A shaker's controller checks the true crank speed, to notice a slipping belt or a jam. This part interrupts the beam of a slotted optical switch as the crank turns at 50 to 300 rpm.

Needs, measured from the crank's axis:
- The switch's throat is 4.5 mm high. It opens towards the axis at radius 21 mm and is closed by a wall at radius 32 mm. The part must stay 1 mm clear of that wall.
- At 50 rpm a pulse comes at least every 60 ms.
- It fits round a 13.97 mm shaft and is held by two M4 screws, 11 mm either side of the axis.
- It must stay flat and opaque in damp air.
- 3,000 a year.

One turn at 50 rpm takes 1.2 s, so 60 ms calls for at least 20 openings. I use 24, which gives a pulse every 50 ms.

The disc is 60 mm across, so its edge stops 2 mm short of the throat's end wall. The slots run from radius 22.5 to 28.5 mm, inside the throat's reach. They are 2.8 mm wide, and the webs between them are at least 3.4 mm, wide enough to stay flat under the laser. A 1.5 mm rim outside the slots ties the webs together.

Stainless sheet of 0.61 mm is opaque and needs no coating. It takes up little of the 4.5 mm throat, so the disc may run slightly out of true without touching. The flat outline, with its slots, screw holes and 14.2 mm bore, is laser-cut in one pass and tumbled to take off the burr.

The part in CadQuery (millimetres):

```python
"""Encoder disc."""

import cadquery as cq

HEAD_SCREW_R = 11
PULLEY_BORE = 14
DISC_D = 60
DISC_T = 0.61
DISC_SLOTS = 24
HEAD_SCREWS = [(0, -HEAD_SCREW_R), (0, HEAD_SCREW_R)]

disc = (
    cq.Workplane("XY")
    .circle(DISC_D / 2)
    .circle(PULLEY_BORE / 2 + 0.1)
    .pushPoints(HEAD_SCREWS)
    .circle(2.25)
    .polarArray(DISC_D / 2 - 4.5, 0, 360, DISC_SLOTS)
    .slot2D(6, 2.8)
    .extrude(DISC_T)
)

result = disc
```
